This piece holds a canister under a drone and lets it drop. Take the pivot as origin, y along the canister and z up. A shaft with a hexagon 8 mm across flats turns the piece inside a slot 8.4 mm wide. The canister hangs from a 12 mm roller at (0, -24), between ears 12 mm apart, with 165 N (131 N of weight, the rest from sponge trims that press on it from above), or 650 N in a hard landing.

It opens by 40 degrees, its lower end moving toward -y. A fixed 4 mm pin at 15 mm radius, 143.6 degrees from +y, must stop it both ways. A spring pulls from a 3 mm post at (-48.5, 19.9), and is 34 mm long between its anchors when shut. A switch plunger at y 18 is held in at z 13 when shut. The load must help keep it shut, a rising roller must push it aside, and a thumb must open it. It works in rain and powder. Yearly number: 360.

One flat profile can do every job, so the piece is milled from 8 mm of stainless 304, with the hexagon broached. It fits the slot and passes between the ears.

The seat is an arc about a point 0.8 mm behind the pivot. The roller's force therefore passes beside the pivot and turns the hook shut, with about 165 x 0.8 = 132 N mm. Beneath the tip a ramp of about 45 degrees lets a rising roller push the hook open.

With a plain corner at (11, -28), the tip would run out to a 24 degree edge only 0.1 mm thick. It could cut the hand that loads a canister, and the roller would bend it as it leaves: 1 mm in, such a tip is 0.6 mm thick, and 165 N gives about 340 MPa there, against a yield of about 205. The tip is therefore rounded to a radius of 1 mm. 1 mm in, it is 2 mm thick, and the same load gives about 30 MPa. The round shortens it by about 3 mm, and leaves 7 mm of seat beyond the roller's middle.

Beside the seat the shank is 12 x 8 mm. The load hangs 13 mm from its middle, so 650 N gives about 44 MPa of bending and 7 of pull, far below yield.

A lever 8 mm wide rises at 120 degrees for the thumb, and holds the spring's anchor 23 mm out. The stop pin lies in a notch behind it, whose two flanks end the travel. A tail reaches to y 21 at z 13 to press the plunger, and drops away as the hook opens.

The part in build123d (millimetres):

```python
"""Release hook."""

import math
from functools import cache
from build123d import *

def sin(degrees):
    return math.sin(math.radians(degrees))


def cos(degrees):
    return math.cos(math.radians(degrees))


def polar(radius, degrees):
    return radius * cos(degrees), radius * sin(degrees)


HOOK_T = 8
HOOK_HUB_R = 10
HOOK_HEX = 8
HOOK_OPEN = 40
ROLLER_DROP = 24
SEAT_SHIFT = 0.8
SEAT_W = 12.5
HOOK_TIP, HOOK_HEEL, HOOK_BACK, HOOK_TAIL = (12, -27), (-7, -47), (-19, -32), (21, 13)  # the tip's point lies in the seat's slot, so that ramp and seat meet in one corner
HOOK_TIP_R = 1
LEVER_ANGLE, LEVER_L, LEVER_W = 120, 32, 8
STOP_PIN_D = 4
STOP_PIN_R = 15
STOP_PIN_ANGLE = LEVER_ANGLE + math.degrees(math.asin((LEVER_W + STOP_PIN_D) / 2 / STOP_PIN_R))
ANCHOR_D = 3
ANCHOR_AT = polar(23, LEVER_ANGLE)


def outline(*points):
    """A face through corners (x, y) or (x, y, radius)."""
    plain = [p[:2] for p in points]
    if sum(a[0] * b[1] - b[0] * a[1] for a, b in zip(plain, plain[1:] + plain[:1])) < 0:
        plain.reverse()
    with BuildSketch(mode=Mode.PRIVATE) as s:
        Polygon(*plain, align=None)
        for p in points:
            if len(p) > 2:
                fillet(s.vertices().sort_by_distance((*p[:2], 0))[0], p[2])
    return s.sketch


@cache
def hook_side():
    """The seat is an arc about a point behind the pivot, so the load holds the hook shut. A rising roller turns it aside by the ramp under its tip.
    The lever opens it by thumb, the notch behind the lever takes the stop pin, and the tail frees the switch within 3 degrees."""
    def lever(along, side):
        return tuple(a + b for a, b in zip(polar(along, LEVER_ANGLE), polar(LEVER_W / 2, LEVER_ANGLE + 90 * side)))

    tail_y, tail_z = HOOK_TAIL
    flank = STOP_PIN_ANGLE + HOOK_OPEN + math.degrees(math.asin(STOP_PIN_D / 2 / STOP_PIN_R))
    seat_r, seat_angle = math.hypot(SEAT_SHIFT, ROLLER_DROP), math.degrees(math.atan2(-ROLLER_DROP, SEAT_SHIFT))
    with BuildSketch(mode=Mode.PRIVATE) as s:
        add(outline((*HOOK_HEEL, 3), HOOK_TIP, (8, 2 - ROLLER_DROP), (9, -6, 12), (tail_y, tail_z - 5, 1.5), (tail_y, tail_z, 1.5),
                    (*lever((tail_z - lever(0, -1)[1]) / sin(LEVER_ANGLE), -1), 3.5), (*lever(LEVER_L, -1), 3), (*lever(LEVER_L, 1), 3), (*lever(HOOK_HUB_R - 1, 1), 3.5),
                    (*polar(HOOK_HUB_R, flank), 3.5), (*polar(-HOOK_BACK[0], flank), 2), (*HOOK_BACK, 8)))
        SlotArc(CenterArc((-SEAT_SHIFT, 0), seat_r, seat_angle - 1.5, 50), SEAT_W, mode=Mode.SUBTRACT)
        fillet(s.vertices().sort_by_distance((*HOOK_TIP, 0))[0], HOOK_TIP_R)  # spares the hand, and bears the roller as it leaves
    return s.sketch


@cache
def make_release_hook():
    with BuildPart() as p:
        with BuildSketch(Plane.YZ):
            add(hook_side())
            RegularPolygon(HOOK_HEX / 2, 6, major_radius=False, mode=Mode.SUBTRACT)
            with Locations(ANCHOR_AT):
                Circle(ANCHOR_D / 2, mode=Mode.SUBTRACT)
        extrude(amount=HOOK_T / 2, both=True)
    return p.part


result = make_release_hook()
```
